A glove box's arm port needs a seal between the front pane and the ring that carries the sleeve. Four ports a product make 200 a year.

Both outlines are ovals about one centre: a half circle of radius R below, flank arcs of R + 30 mm centred 30 mm across the middle, and a crown arc of R - 20 mm centred 40 mm up. R is 124 mm for the ring's outside and 98 mm for the pane's opening.

Six M4 screws come through the pane from the chamber at (±45, -107), (±116, 0) and (±58, 116). Each passes a spacer, 8 mm in diameter and 2 mm long, between pane and ring. At (0, -117) a 4.5 mm hole in the pane serves the sleeve, from 7 kPa of suction to 30 kPa.

The chamber's gas, moist, at 37 °C and up to 1.3 kPa, must not reach the room, even along the screws.

Two kinds of leak have to be stopped here: from the port's opening, and from the screw holes, which start inside the chamber. A single flat ring that surrounds all of them does it.

It is closed-cell silicone sponge, 3 mm thick, which the spacers let down to 2 mm. The grade is one that presses with 50 to 80 kPa when squeezed by a third. At 80 kPa, its area of about 17,900 mm² pushes back with 1,432 N, or 239 N a screw, which is light for an M4.

The band is 25 mm wide, from R = 98.5 to R = 123.5 mm, so both edges stay half a millimetre inside the faces that press it. Six 8 mm holes fit round the spacers. At least 3.4 mm of sponge remains outside them, and that strip keeps gas that creeps along a screw from the room.

A 5 mm hole continues the pane's gas passage, with 4 mm of sponge beyond it. The sleeve's gas sets the grade: an extra-soft sponge presses with 20 kPa at most, 10 kPa less than that gas can reach, while this one presses with at least 20 kPa more. Whether the 4 mm then holds the 30 kPa must be tested. The ring is laser-cut in one piece.

The part in CadQuery (millimetres):

```python
"""Ring gasket."""

import cadquery as cq

SIDES = -1, 1
SPONGE = 3  # closed-cell silicone, 50 to 80 kPa when squeezed by a third
SPACER_D = 8
CHANNEL_W = 5
OVAL_SIDE, OVAL_TOP = 30, 40  # centres of the flank and crown arcs
RING_R = 124
BORE_R = 98
RING_SCREWS = [(s * x, y) for s in SIDES for x, y in ((45, -107), (116, 0), (58, 116))]
SUCTION = (0, -117)


def oval(r):
    """The ports' outline: a half circle under three arcs."""
    flank = cq.Vector(-OVAL_SIDE, 0) + cq.Vector(OVAL_SIDE, OVAL_TOP).normalized() * (r + OVAL_SIDE)
    return (
        cq.Workplane("XY")
        .moveTo(-r, 0)
        .threePointArc((0, -r), (r, 0))
        .tangentArcPoint((flank.x, flank.y), relative=False)
        .tangentArcPoint((-flank.x, flank.y), relative=False)
        .tangentArcPoint((-r, 0), relative=False)
        .close()
    )


outside = RING_R - 0.5
inside = BORE_R + 0.5
t = SPONGE
pierced = [(RING_SCREWS, SPACER_D), ([SUCTION], CHANNEL_W)]

gasket = oval(outside).extrude(t).cut(oval(inside).extrude(t))
for places, d in pierced:
    gasket = gasket.faces(">Z").workplane(origin=(0, 0, 0)).pushPoints(places).hole(d)

result = gasket
```
